On a spraying drone, a round arm leaves the electronics bay through a notch in the cover. This part keeps spray and dust out there. Heights are from the arm's axis.

- The arm is a 32 mm tube, open at its end until assembly.
- The cover's wall is 2 mm thick and leans 2° inward. Its notch has an 18 mm radius round the axis. The flanks widen by 2° a side down to the open rim.
- Above the tube the notch goes on as a slot that narrows to 5 mm and ends in a round centred at +29.5 mm.
- A 2 mm antenna lead, already fitted with its plug, passes at +29.5 mm.
- The bay's floor is at -20 mm.
- Along the tube there are 6.5 mm between a clamp inside and another outside. At axis height the wall's outer face is 4.7 mm from the inner clamp.
- The cover comes off and on straight up, often.
- 2,000 are needed a year.

The gap round the tube is only 2 mm and the cover must drop over it freely, so the seal has to give. I use soft closed-cell foam, which soaks up no spray.

Its outline follows the notch but is 1.3 mm larger all round, and it reaches 1.3 mm below the floor's level. The bore is 31.6 mm, so it grips the tube. The web round the tube is thus 3.5 mm wide and is squeezed into 2 mm.

The seal is 5 mm thick. That fits the 6.5 mm between the clamps and covers the leaning wall over nearly its whole height.

The lead lies in a 2.2 mm hole. A 0.4 mm slit runs from it to the top edge, so the lead is pressed in from above and its plug never has to pass.

The shape is flat, with slim webs, so it is cut by laser from sheet. No die is needed.

The model, in CadQuery:

```python
"""Side seal. The tube's axis is the z axis, and y is up. ARM_Z, FLOOR_Z and KEYHOLE_Z are heights from the ground, 432 below the arm's axis."""

import math
import cadquery as cq

ARM_Z = 432
TUBE_D = 32
CLAMP_H = 20
FLOOR_Z = ARM_Z - CLAMP_H
NOTCH_D, KEYHOLE_W, KEYHOLE_Z = 36, 5, 461.5
SIDE_SEAL_SQUEEZE = 1.3
SEAL_GRIP = 0.2
SIDE_SEAL_T = 5


def tan(degrees):
    return math.tan(math.radians(degrees))


def both_sides(points):
    return list(points) + [(-p[0], *p[1:]) for p in reversed(points)]


def notch_plug(bottom, keyhole, thick, more=0):
    """Round an arm, down to the height bottom; the antenna's lead passes in the keyhole over the tube."""
    r, low, high, neck = NOTCH_D / 2 + more, bottom - ARM_Z, KEYHOLE_Z - ARM_Z, KEYHOLE_W / 2 + more
    notch = (
        cq.Workplane("XY")
        .circle(r)
        .extrude(thick)
        .polyline(both_sides([(r - low * tan(2), low), (r, 0)]))
        .close()
        .extrude(thick)
    )
    if keyhole:
        notch = (
            notch.pushPoints([(0, high)])
            .circle(neck)
            .extrude(thick)
            .polyline(both_sides([(neck + 1, 0), (neck, high)]))
            .close()
            .extrude(thick)
        )
    return notch


thick = SIDE_SEAL_T
squeeze = SIDE_SEAL_SQUEEZE
keyhole = True

seal = (
    notch_plug(FLOOR_Z - squeeze, keyhole, thick, squeeze)
    .pushPoints([(0, 0)])
    .circle(TUBE_D / 2 - SEAL_GRIP)
    .cutThruAll()
)
if keyhole:
    seal = (
        seal.pushPoints([(0, KEYHOLE_Z - ARM_Z)])
        .circle(1.1)
        .cutThruAll()
        .pushPoints([(0, KEYHOLE_Z - ARM_Z + KEYHOLE_W / 2)])
        .rect(0.4, KEYHOLE_W)  # the lead is pressed in through this slit
        .cutThruAll()
    )

result = seal
```
